The aircraft stands on two legs and, at the rear, on a fin under its tail. The fin also steadies it in flight. We build 150 a year.

Datum: y aft from the nose, z up from the ground, all on the middle plane. The fin meets the curved belly, which is at about z 280 where y is 1585. There an upright rod, 8 across, comes down from a frame in the tail and ends at z 130. A rubber pad 6 thick goes under the foot; it is 42 long and 12 wide, from y 1684. Behind, a propeller turns at y 1815 and beyond, down to z 115.

Standing, the fin carries only about 15 N. In a tail-first landing allow 110 N at the foot, and expect it to scrape over gravel and grass. The foot is far behind the rod, so the fin has to sweep back. Keep weight this far aft low.

A swept, tapering hollow body with a socket inside is simplest as one sintered PA12 piece, and 150 a year don't pay for a mould. It is painted.

The section grows from 48 × 11 at the foot to 178 × 18 at z 140, and widens further to the belly. It stays ahead of y 1732, well clear of the propeller. The top is cut to the belly's curve with 0.1 for adhesive.

Walls are 1.3, because the fin is a skid. Below z 28 the foot is solid, since that is where it scrapes. In a tail-first landing 110 N acts 89 behind the middle of the section at z 140: 9.8 N m, which the deep walls take at about 1 MPa.

Two floors, at z 136 and 262, hold the rod in bores of 8.3, so side loads reach it as a pair of forces. Each floor has a 6 mm hole through which the loose powder leaves toward the open top.

The model, in CadQuery:

```python
"""Ventral fin."""

import math
import cadquery as cq

GLUE = 0.1  # bond line
SEAT = 0.3
PRINT_WALL = 0.9
STOUT_WALL = 1.3
FUSELAGE = tuple((*row, 2.3) for row in (
    (-4, 6, 204, 216), (-2, 16, 200, 223), (4, 29, 194, 235), (16, 46, 187, 251), (56, 75, 169, 284), (126, 98, 151, 319),
    (226, 114, 136, 352), (356, 120, 127, 373), (516, 121, 121, 384), (696, 117, 123, 385), (876, 107, 140, 383),
    (1076, 88, 182, 379), (1276, 65, 230, 372), (1446, 47, 264, 362), (1616, 33, 285, 351), (1770, 25, 293, 343)))
TAIL_LE, TAIL_TE = 1402, 1685
EDGE = 0.3  # half a section's thickness at the trailing edge, before any offset
TAIL_ROD_Y = 1585
FIN = ((6, 1684, 1732, 11), (11, 1662, 1731, 12), (22, 1639, 1729, 13), (42, 1615, 1726, 14), (140, 1530, 1708, 18), (300, 1392, 1678, 24))
FIN_ROD_D, FIN_ROD_Z = 8, (130, 302)


def rod(y, low, high, d):
    """An upright cylinder from one height to another."""
    return cq.Workplane("XY", origin=(0, y, low)).circle(d / 2).extrude(high - low)


def faired(rows, count=1200):
    """Rows at fine, even steps on curves that pass through the given ones and never overshoot them."""
    steps = [math.hypot(b[0] - a[0], max(abs(v - u) for u, v in zip(a[1:4], b[1:4]))) for a, b in zip(rows, rows[1:])]
    rates = [[(v - u) / h for u, v in zip(a, b)] for a, b, h in zip(rows, rows[1:], steps)]
    slopes = [rates[0], *([2 * p * q / (p + q) if p * q > 0 else 0 for p, q in zip(a, b)] for a, b in zip(rates, rates[1:])), rates[-1]]
    fine = []
    for i in range(count):
        s, k = i * sum(steps) / (count - 1), 0
        while k < len(steps) - 1 and s > steps[k]:
            s, k = s - steps[k], k + 1
        t, h = s / steps[k], steps[k]
        fine.append(tuple((1 + 2 * t) * (1 - t) ** 2 * a + t * (1 - t) ** 2 * h * p + t * t * (3 - 2 * t) * b + t * t * (t - 1) * h * q
                          for a, b, p, q in zip(rows[k], rows[k + 1], slopes[k], slopes[k + 1])))
    return fine


def row_index(rows, at):
    return min(max(sum(row[0] < at for row in rows), 1), len(rows) - 1)


def row_at(rows, at):
    k = row_index(rows, at)
    a, b = rows[k - 1:k + 1]
    return tuple(u + (v - u) * (at - a[0]) / (b[0] - a[0]) for u, v in zip(a, b))


def stations(rows, start, end, count):
    """Places from start to end that lie evenly along the body's outline."""
    i, j = row_index(rows, start), row_index(rows, end)
    return [start, *(rows[round(i + (j - i) * (k / (count - 1)))][0] for k in range(1, count - 1)), end]


def oval(rows, y, wall=0):
    """Half width, middle height, half height and fullness of a body at y, a wall's thickness under its surface."""
    here, next_to = row_at(rows, y), row_at(rows, y + 0.5)
    half, low, high = (here[i] + sign * wall * math.hypot(1, 2 * (next_to[i] - here[i])) for i, sign in ((1, -1), (2, 1), (3, -1)))
    return half, (low + high) / 2, (high - low) / 2, here[4]


def oval_point(half, middle, height, n, turn):
    r = (abs(math.cos(turn)) ** n + abs(math.sin(turn)) ** n) ** (-1 / n)
    return half * r * math.cos(turn), middle + height * r * math.sin(turn)


def oval_points(half, middle, height, n, count=28):
    return [oval_point(half, middle, height, n, math.pi + 2 * math.pi * k / count) for k in range(count)]


def closed_spline(points):
    curve = cq.Edge.makeSpline([cq.Vector(*p) for p in points], periodic=True, parameters=list(range(len(points) + 1)))
    return cq.Wire.assembleEdges([curve])


def hull(rows, start, end, wall=0, count=8):
    """The body along y from start to end, or the room inside a wall."""
    rows = faired(rows)
    return cq.Solid.makeLoft([closed_spline([(x, y, z) for x, z in oval_points(*oval(rows, y, wall))]) for y in stations(rows, start, end, count)])


def foil_point(le, te, thick, camber, t, off=0):
    """y, z on a section: t runs from 1 at the upper trailing edge over 0 at the nose to -1; off is measured outward."""
    def bare(t):
        u, chord = t * t, te - le
        half = 5 * thick * chord * (0.2969 * abs(t) - 0.126 * u - 0.3516 * u ** 2 + 0.2843 * u ** 3 - 0.1036 * u ** 4) + EDGE * u  # NACA four-digit
        return le + u * chord, camber * chord * u * (1 - u) * (1 - 0.55 * u) / 0.187 + math.copysign(half, t)
    (y, z), (y0, z0), (y1, z1) = bare(t), bare(t - 1e-4), bare(t + 1e-4)
    run = math.hypot(y1 - y0, z1 - z0)
    return y - off * (z1 - z0) / run, z + off * (y1 - y0) / run


def foil(section, place, off=0, share=1):
    """The outline of a section (leading edge, trailing edge, thickness, camber) up to a share of its chord; place turns y, z into a point."""
    points = [cq.Vector(*place(*foil_point(*section, math.sqrt(share) * k / 12, off))) for k in range(12, -13, -1)]
    curve = cq.Edge.makeSpline(points, parameters=list(range(25)))
    if off > 0 and share == 1:
        back = cq.Edge.makeThreePointArc(points[-1], cq.Vector(*place(section[1] + off, 0)), points[0])
    else:
        back = cq.Edge.makeLine(points[-1], points[0])
    return cq.Wire.assembleEdges([curve, back])


def upright(rows, low, high, wall=0, count=18):
    """A leg or fin between two heights, or the room inside its wall."""
    rows = faired(rows)
    wires = []
    for z in stations(rows, low, high, count):
        _, le, te, thick = row_at(rows, z)
        back = wall * (math.hypot(1, row_at(rows, z + 1)[1] - le) - 1)
        section = (le + 0.5 + back, te - 0.5, (thick - 1) / (te - le), 0)
        wires.append(foil(section, lambda y, x: (x, y, z), 0.5 - wall, 0.92 if wall else 1))
    return cq.Solid.makeLoft(wires)


fin = (
    cq.Workplane(obj=upright(FIN, FIN[0][0], FIN[-1][0], 0, 24))
    .cut(upright(FIN, 28, FIN[-1][0] + 2, STOUT_WALL, 18))
)
for z in (FIN_ROD_Z[0] + 6, 262):  # floors that hold the rod
    fin = (
        fin.union(upright(FIN, z - 1.5, z + 1.5, PRINT_WALL / 2, 2))
        .cut(rod(TAIL_ROD_Y + 24, z - 2, z + 2, 6))
    )
fin = (
    fin.cut(rod(TAIL_ROD_Y, *FIN_ROD_Z, FIN_ROD_D + SEAT))
    .cut(hull(FUSELAGE, TAIL_LE - 40, TAIL_TE + 40, -GLUE, 14))
)

result = fin
```
